- Keeps rain and dust out of an orchard robot's controller compartment. One per robot, 25 a year.
- The compartment opens at the tail through a hole in a flat, painted steel plate. Heights are from the ground: the hole is 300 mm wide, from 322 to 434 mm high, with corner radii of 3 mm below and 6 above.
- A flat aluminium panel closes it. The panel is 348 mm wide up to 420 mm and narrows to 320 at its top edge, at 443 mm.
- Four screws pull the panel on, 120 mm off centre at 306 mm and 166 mm off centre at 410 mm. Round each is a spacer, 12 mm across, which stops the panel 1.4 mm from the plate.
- The panel comes off whenever a controller is changed, and must seal again.

The gap is fixed at 1.4 mm by hard spacers, so I choose the thickness from that: 2 mm closed-cell EPDM foam is squeezed by 30 %, enough to follow the paint and the panel, and not enough to crush it for good. Open-cell foam, squeezed so little, would soak up rain and let it through. A hard rubber sheet would push the panel out between its four screws.

It is one closed frame, laser-cut from self-adhesive sheet. Strips of tape would leave four butt joints, and water finds those first. The adhesive side goes on the steel plate, so the panel comes away clean.

The inner edge follows the hole. The band is 8 mm wide all round, which leaves 2 mm to the nearest spacers both below and at the sides: much wider foam would be trapped under them and hold the panel off. At the top it ends at 442 mm, 1 mm inside the panel's edge. The outer corners have radii of 11 and 14 mm, so the band keeps its width round them.

The part in build123d (millimetres):

```python
"""Hatch seal, drawn lying flat: y is the height from the ground, and x = 0 is the middle of the hole."""

from build123d import *

REAR_HATCH = (150, 322, 434)
SEAL_T = 2
HATCH_SEAL_W = 8
CUT = Mode.SUBTRACT


def mirrored(points):
    """An outline that is symmetric about x = 0, from its right half."""
    return [*points, *((-x, *rest) for x, *rest in reversed(points))]


def outline(points, plane=Plane.XY):
    """A sketch of a polygon; a third number rounds that corner."""
    if sum(a[0] * b[1] - b[0] * a[1] for a, b in zip(points, [*points[1:], points[0]])) < 0:
        points = points[::-1]
    with BuildSketch(plane) as sketch:
        Polygon(*(p[:2] for p in points), align=None)
        for x, y, radius in (p for p in points if len(p) > 2):
            fillet(sketch.vertices().sort_by_distance((x, y, 0))[0], radius)
    return sketch.sketch


(half, low, high), w = REAR_HATCH, HATCH_SEAL_W
with BuildPart() as seal:
    extrude(outline(mirrored([(half + w, low - w, 3 + w), (half + w, high + w, 6 + w)])), SEAL_T)
    extrude(outline(mirrored([(half, low, 3), (half, high, 6)])), SEAL_T, mode=CUT)

result = seal.part
```
